Job: close the inner end of a removable right wing, made of foam, and carry what joins it to the fuselage.

Datum: the leading edge, on the chord line, in the joint's face.

- Wing section: 343 mm chord, 12% thick, 3% camber, thickened toward a 3 mm trailing edge.
- Carbon sleeves end flush with the face and are bonded in: 16 mm outside at 122 mm aft, 7 mm up; 10 mm outside at 242 mm aft, 4 mm up.
- A latch pin with an M4 stud, washer and nut: 96 mm aft, 13 mm up. It holds the wing on against 17 N.
- A connector centred 54 mm aft, 6 mm up: body 24 x 9 mm, flange 42 x 10 x 1.5 mm, two 2.2 x 6.5 mm tapping screws 34 mm apart with 1.8 mm heads, driven from the joint's face. Flange and screw heads may not stand proud of that face; the connector's nose does, by 6.5 mm, and the latch pin by 26.5 mm.
- Room behind the connector: 48 mm wide, 27 mm deep, and 7 mm above and below its centre.
- Outdoors, in sun. 2,000 a year.

Foam can hold neither a screw nor a stud, so the wing's end becomes a 2 mm plate in the wing's own section, glued to the foam. ASA suits the sunlight. Injection moulding forms the holes, well and bosses in one piece, all along one opening direction.

The connector decides the depth. Its flange and screw heads need 1.5 + 1.8 = 3.3 mm, so I sink them in a 4 mm well with 1.5 mm walls, and the heads stay 0.7 mm below the face. The screws then reach 5 mm into the plastic; a 2 mm floor with 3.5 mm bosses behind it gives 5.5 mm. Well and bosses taper for release.

The sleeve holes are 0.1 mm over size for glue. The latch stud has a plain 4.3 mm hole, and its washer spreads 17 N over the plate.

The part in build123d (millimetres):

```python
"""Wing rib right.

x runs toward the left wing's tip, y aft and z up; the brief's datum is at (-80, 178, 0).
"""

import math
from functools import cache
from build123d import *

DRAFT = 1
WALL = 2
GLUE = 0.05
PILOT_D = 1.7
ROOT_X = 80
WING = [(ROOT_X + WALL, 178, 521, 0), (900, 260, 461, 0)]
WING_THICK, WING_CAMBER = 0.12, 0.03
TRAILING_EDGE = 3  # the beads of the wing's foam need this much
MAIN_Y, MAIN_Z, REAR_Y, REAR_Z = 300, 7, 420, 4
MAIN_SLEEVE, REAR_SLEEVE = (16, 14.15, 300), (10, 8.15, 150)
LATCH_Y = 274
PIN_Z = 13
PIN_THREAD_D = 4
PLUG_Y = 232
PLUG_Z = 6
PLUG_BODY = (24, 9)
PLUG_FLANGE = (42, 10)
PLUG_SCREW_Y = 17
PLUG_BOSS = 3.5
BOSS_D = 4.8
PLUG_WELL, PLUG_PLAY, PLUG_WALL = 4, 0.35, 1.5  # each half is screwed in from the joint's face
INWARD = Rot(0, -90, 0)
ON = (Align.CENTER, Align.CENTER, Align.MIN)


def rect(u0, u1, v0, v1, more=0):
    return [(u0 - more, v0 - more), (u1 + more, v0 - more), (u1 + more, v1 + more), (u0 - more, v1 + more)]


def prism(plane, outline, depth, draft=0, corner=0, more=0):
    """An outline on a plane, grown by more, and extruded with draft."""
    with BuildPart() as body:
        with BuildSketch(plane) as plan:
            Polygon(*outline, align=None)
            if corner:
                fillet(plan.vertices(), corner)
            if more:
                offset(amount=more, kind=Kind.INTERSECTION)
        extrude(amount=depth, taper=draft)
    return body.part


def airfoil(x, lead, trail, rise=0, thick=WING_THICK, camber=WING_CAMBER, edge=TRAILING_EDGE, end=None, inset=0):
    """A NACA four-digit section across x, cut off at end and drawn in by inset."""
    chord, points = trail - lead, []
    last = ((end or trail) - inset - lead) / chord
    for k in range(-12, 13):
        u = last * (1 - math.cos(k * math.pi / 24))
        half = 5 * thick * chord * (0.2969 * u**0.5 - 0.126 * u - 0.3516 * u**2 + 0.2843 * u**3 - 0.1036 * u**4)
        mean = camber * chord * (1 - ((u - 0.4) / (0.4 if u < 0.4 else 0.6)) ** 2)
        points.append(Vector(x, lead + u * chord, rise + mean + math.copysign(half + edge / 2 * u**0.5, k)))
    along = [Vector(0, -1, 0), *(b - a for a, b in zip(points, points[2:])), Vector(0, 1, 0)]
    points = [p + way.normalized().cross(Vector(1, 0, 0)) * inset for p, way in zip(points, along)]
    return Face(Wire([Edge.make_spline(points, parameters=list(range(25))), Edge.make_line(points[-1], points[0])]))


def root_section(x):
    return airfoil(x, *WING[0][1:])


def plug_plan(more):
    wide, high = PLUG_FLANGE
    return rect(PLUG_Y - wide / 2, PLUG_Y + wide / 2, PLUG_Z - high / 2, PLUG_Z + high / 2, more)


def plug_well(x, way):
    return prism(Plane.YZ.offset(x), plug_plan(PLUG_PLAY), way * PLUG_WELL, DRAFT, 2)


def root_rib(x, way):
    """A plate from the joint's face toward way, with holes for the sleeves and the connector's well and bosses."""
    depth = PLUG_WELL + WALL + PLUG_BOSS
    with BuildPart() as rib:
        extrude(root_section(x), WALL, dir=(way, 0, 0))
        add(prism(Plane.YZ.offset(x + way * WALL), plug_plan(PLUG_PLAY + PLUG_WALL), way * PLUG_WELL, DRAFT, 2 + PLUG_WALL))
        screws = [(PLUG_Y + side * PLUG_SCREW_Y, PLUG_Z) for side in (-1, 1)]
        with Locations([Pos(x + way * (PLUG_WELL + WALL), y, z) * Rot(0, 90 * way, 0) for y, z in screws]):
            Cone(BOSS_D / 2 + 0.1, BOSS_D / 2, PLUG_BOSS, align=ON)
        add(plug_well(x, way), mode=Mode.SUBTRACT)
        with BuildSketch(Plane.YZ.offset(x)):
            for y, z, sleeve in ((MAIN_Y, MAIN_Z, MAIN_SLEEVE), (REAR_Y, REAR_Z, REAR_SLEEVE)):
                with Locations((y, z)):
                    Circle(sleeve[0] / 2 + GLUE)
            with Locations((PLUG_Y, PLUG_Z)):
                RectangleRounded(PLUG_BODY[0] + 2 * PLUG_PLAY, PLUG_BODY[1] + 2 * PLUG_PLAY, 1)
        extrude(amount=way * depth, mode=Mode.SUBTRACT)
        with Locations([Pos(x, y, z) * Rot(0, 90 * way, 0) for y, z in screws]):
            Cone(PILOT_D / 2 - 0.08, PILOT_D / 2 + 0.02, depth, align=ON, mode=Mode.SUBTRACT)
    return rib.part


@cache
def make_wing_rib_left():
    with BuildPart() as rib:
        add(root_rib(ROOT_X, 1))
        with Locations(Pos(ROOT_X, LATCH_Y, PIN_Z) * INWARD):
            Hole(PIN_THREAD_D / 2 + 0.15)
    return rib.part


left = make_wing_rib_left()

with BuildPart() as right:
    mirror(left, Plane.YZ)

result = right.part
```
